Wanted: the middle segment of a prosthetic finger, 600 a year. Its neighbours at both ends are tongues 6.4 mm wide. The rear one has a 4.9 mm eye radius and sits at the datum pivot. The front one has a 4.0 mm eye radius and sits 24 mm ahead, on a parallel axis. On top, the rear neighbour's nose reaches 2.6 mm past its pivot, and the front neighbour's skin begins 2.35 mm past its own.

The rear hinge bends from 0 to 90°, the front one from 0 to 50°, both downward, and each needs a firm stop at both ends. This segment holds both hinge pins: 4 mm shank with 3.4 mm flats, head 5.2 × 3.4 × 1.2 mm with its long side upright, 10.8 mm from head to barbs, barbs 4.9 mm across.

A closing cord of 1 mm runs 4.6 mm below the rear pivot and 4.4 mm below the front one, with 50 N at full effort. An elastic of 1.5 mm runs 5.3 and 4.0 mm above them. The underside touches what the hand holds.

With a tongue at each end, the segment becomes a double fork. The gaps are 7.0 mm wide, 0.3 mm clear on each side of a tongue. The sockets are 0.5 mm clear of the eyes, so a tongue turns on its pin and friction acts at the small radius.

Each pin's head sits in a keyed recess in one cheek, which stops it from turning. Its barbs open in a recess in the other cheek, with 0.3 mm of room behind them so that they still open on a slightly large print.

The stop faces take half of each travel, 45° at the rear and 25° in front. The cord's channel curves down to them on a 3.5 mm radius. The top edges are shaped to butt on the neighbours when the finger is straight.

I print it in PLA, lying on a flat 6.8 mm below the pivots. That flat is also the gripping face, and the layers run along the cord.

CAD program (CadQuery, mm):

```python
"""Finger middle."""

import math
import cadquery as cq

PLAY = 0.3  # beside a tongue, and on a pivot's diameter
END_PLAY = 0.3  # under the barbs of a snap pin
KEYWAY_PLAY = 0.1  # over the barbs, on their way in
GAP = 0.4  # round a cheek
SEAT = 0.5  # round a tongue: it turns on its pin, clear of its socket, which only backs it up in a knock
BUTT = 0.05  # between the stop faces of a straight digit
FAR = 60  # length of a cut that goes right through
UP, DOWN = (0, 0, 1), (0, 0, -1)
JOINT_PIN = dict(d=4, flats=3.4, head=5.2, head_t=1.2, corner=1.2, grip=10.8, barb=4.9, barb_l=1.4, barb_w=1.6)
CORD_WAY = 2
ELASTIC_WAY = 2.2
MOUTH_BEND, MOUTH_WAY = 3.5, 1.9  # at a hinge, a cord's channel also turns down to its stop face: radius and width of that bend
MIDDLE = dict(flex=90, tongue=6.4, eye=4.9, cheek=4.3, above=5.3, below=4.6)
END = dict(flex=50, tongue=6.4, eye=4, cheek=4.1, above=4, below=4.4)
MIDDLE_LENGTH = 24
MIDDLE_ROWS = [(-9, 8.1, -7.4, 8.5, 1.2, 1.8), (3, 8, -7.6, 8.1, 1.1, 1.75), (14, 7.6, -7.6, 7.5, 0.9, 1.8), (30, 7, -7.2, 7, 0.7, 1.9)]
MIDDLE_FLAT = -6.8
ARCH = [(0, 2.6 + BUTT), (2.3, 1.9), (4.5, -0.2), (6.2, -4.2), (6.9, -8.1)]
HORNS = [(0, 2.3), (2.6, 2.8), (4.6, 3.8), (6.1, 4), (7.4, 3.3)]


def row_at(rows, y):
    """The row at y, on smooth curves through the given rows."""
    k = max(0, min(len(rows) - 2, sum(r[0] <= y for r in rows) - 1))
    a, b = rows[k], rows[k + 1]
    before, after = rows[max(k - 1, 0)], rows[min(k + 2, len(rows) - 1)]
    h = b[0] - a[0]
    t = (y - a[0]) / h
    slopes = [((b[i] - before[i]) / (b[0] - before[0]), (after[i] - a[i]) / (after[0] - a[0])) for i in range(len(a))]
    return [(1 + 2 * t) * (1 - t) ** 2 * u + t * (1 - t) ** 2 * h * p + t * t * (3 - 2 * t) * v + t * t * (t - 1) * h * q
            for u, v, (p, q) in zip(a, b, slopes)]


def even(rows, count):
    """Rows at even steps, for a loft that doesn't bulge."""
    return [row_at(rows, rows[0][0] + (rows[-1][0] - rows[0][0]) * k / (count - 1)) for k in range(count)]


def oval(y, half, low, high, mid, full, full_below=2.5):
    """A closed section across Y; a fullness of 2 is an ellipse, less is a pointed arch."""
    points = []
    for k in range(16):
        s, c = math.sin(k * math.pi / 8), -math.cos(k * math.pi / 8)
        power, rise = (full, high - mid) if c > 0 else (full_below, mid - low)
        reach = (abs(s) ** power + abs(c) ** power) ** (-1 / power)
        points.append(cq.Vector(half * s * reach, y, mid + rise * c * reach))
    return cq.Wire.assembleEdges([cq.Edge.makeSpline(points, periodic=True, parameters=list(range(17)))])


def segment_skin(rows):
    """The skin of a digit's segment."""
    return cq.Workplane(obj=cq.Solid.makeLoft([oval(*row) for row in even(rows, 7)]))


def pipe(start, end, d):
    """A round channel between two points."""
    way = end - start
    return cq.Workplane(obj=cq.Solid.makeCylinder(d / 2, way.Length, start, way))


def bent_pipe(points, d, radius):
    """A round channel in straight runs and round bends."""
    path = cq.Wire.makePolygon(points).fillet(radius)
    return cq.Workplane(cq.Plane(points[0], normal=points[1] - points[0])).circle(d / 2).sweep(path)


def mirrored(half):
    """A whole symmetric outline from its right half."""
    return [(-u, v) for u, v in half[:0:-1]] + half


def seam(half, side, y=0, z=0, reach=14, length=FAR):
    """In plan, all that lies ahead of (side 1) or behind (side -1) a symmetric seam at y."""
    points = mirrored(half)
    edge, far = points[-1][1], side * length
    return (
        cq.Workplane("XY", origin=(0, y, z))
        .spline(points)
        .lineTo(reach, edge)
        .lineTo(reach, far)
        .lineTo(-reach, far)
        .lineTo(-reach, edge)
        .close()
    )


def flexion_room(hinge, side, y=0, depth=25):
    """The wedge under a pivot that a segment ahead of (1) or behind (-1) it gives up. The two wedge faces meet at full flexion."""
    lean = depth * math.tan(math.radians(hinge["flex"] / 2))
    corners = [(0, 0), (side * lean, -depth), (-side * depth, -depth), (-side * depth, 0)]
    return cq.Workplane("YZ", origin=(0, y, 0)).polyline(corners).close().extrude(FAR, both=True)


def disc(radius, x0, x1, y=0):
    """A cylinder on a pivot's axis."""
    return cq.Workplane(cq.Plane((x0, y, 0), DOWN, (1, 0, 0))).circle(radius).extrude(x1 - x0)


def head_seat(pin):
    """Where a pin's head bears, measured from the middle of its hinge."""
    return (pin["head_t"] + pin["grip"] - END_PLAY + pin["barb_l"]) / 2 - pin["head_t"]


def pin_seat(pin, y=0, depth=5):
    """The keyed recess for a pin's head, and its bore, which ends in the recess where its barbs open. They only snap through the far side."""
    shank, barb, end = (pin["d"] + PLAY) / 2, pin["barb"] / 2 + PLAY, pin["grip"] - END_PLAY
    # pins stand with their heads upright, so that both prongs take the cords' pull edgewise
    plane = cq.Plane((head_seat(pin), y, 0), UP, (1, 0, 0))
    recess = (
        cq.Workplane(plane)
        .rect(pin["head"] + PLAY, pin["flats"] + PLAY)
        .extrude(depth)
        .edges("|X")
        .fillet(pin["corner"] + PLAY / 2)
    )
    bore = cq.Workplane(plane).circle(shank).extrude(-end)
    barb_room = cq.Workplane(plane).workplane(offset=-end).circle(barb).extrude(-depth)
    # two shallow grooves along the bore, on its unloaded sides, through which the barbs pass freely
    keyways = cq.Workplane(plane).rect(pin["barb"] + KEYWAY_PLAY, pin["barb_w"] + PLAY).extrude(-pin["grip"] / 2)
    return recess.union(bore).union(barb_room).union(keyways)


def cord_mouth(hinge):
    """How far from its pivot the cord leaves a segment."""
    return hinge["below"] * math.tan(math.radians(hinge["flex"] / 2))


def mouth_corner(hinge):
    """How far from its pivot the channel turns down, so that its bend ends on the stop face."""
    half = math.radians(hinge["flex"] / 2)
    return cord_mouth(hinge) + MOUTH_BEND * (math.tan(half) - math.tan(half / 2))


def round_lip(hinge, side, inside, y=0):
    """The bend in which a cord slides at a shut hinge, on the segment ahead of (1) or behind (-1) its pivot; the two make one arc.
    inside is a point further along the channel."""
    half = math.radians(hinge["flex"] / 2)
    corner = cq.Vector(0, y + side * mouth_corner(hinge), -hinge["below"])
    inward, out = (inside - corner).normalized(), cq.Vector(0, -side * math.cos(half), -math.sin(half))
    return bent_pipe([corner + inward * 2, corner, corner + out * 3], MOUTH_WAY, MOUTH_BEND)


def cord_ways(first, second, length):
    """The channels of elastic and cord through a segment, from one hinge to the next. The cord's begins just past the rear pivot."""
    rear = cq.Vector(0, mouth_corner(first), -first["below"])
    front = cq.Vector(0, length - mouth_corner(second), -second["below"])
    spot = lambda y: rear + (front - rear) * ((y - rear.y) / (front.y - rear.y))
    return [pipe(cq.Vector(0, -1, first["above"]), cq.Vector(0, length + 5, second["above"]), ELASTIC_WAY),
            pipe(spot(2), spot(length + 1), CORD_WAY), round_lip(first, 1, front), round_lip(second, -1, rear, length)]


def forked(skin, flat, notch, hinge):
    """A skin with a fork at its rear: two cheeks that carry a joint pin and sweep back along the nose."""
    inner = hinge["tongue"] / 2 + PLAY
    room = (
        seam(notch, -1, z=-GAP)
        .extrude(FAR)
        .union(flexion_room(hinge, 1))
        .cut(disc(hinge["cheek"], inner, 13))
        .cut(disc(hinge["cheek"], -13, -inner))
        .union(disc(hinge["eye"] + SEAT, -inner, inner))
    )
    below = cq.Workplane("XY", origin=(0, 0, flat)).rect(2 * FAR, 2 * FAR).extrude(-FAR)
    return skin.cut(below).cut(room).cut(pin_seat(JOINT_PIN, depth=7))


length = MIDDLE_LENGTH

inner = END["tongue"] / 2 + PLAY
part = (
    forked(segment_skin(MIDDLE_ROWS), MIDDLE_FLAT, ARCH, MIDDLE)
    .cut(seam(HORNS, 1, length).extrude(FAR, both=True))
    .cut(flexion_room(END, -1, length).cut(disc(END["cheek"], -2 * FAR, 2 * FAR, length)))
    .cut(disc(END["eye"] + SEAT, -inner, inner, length))
    .cut(pin_seat(JOINT_PIN, length))
)
for way in cord_ways(MIDDLE, END, length):
    part = part.cut(way)

result = part
```
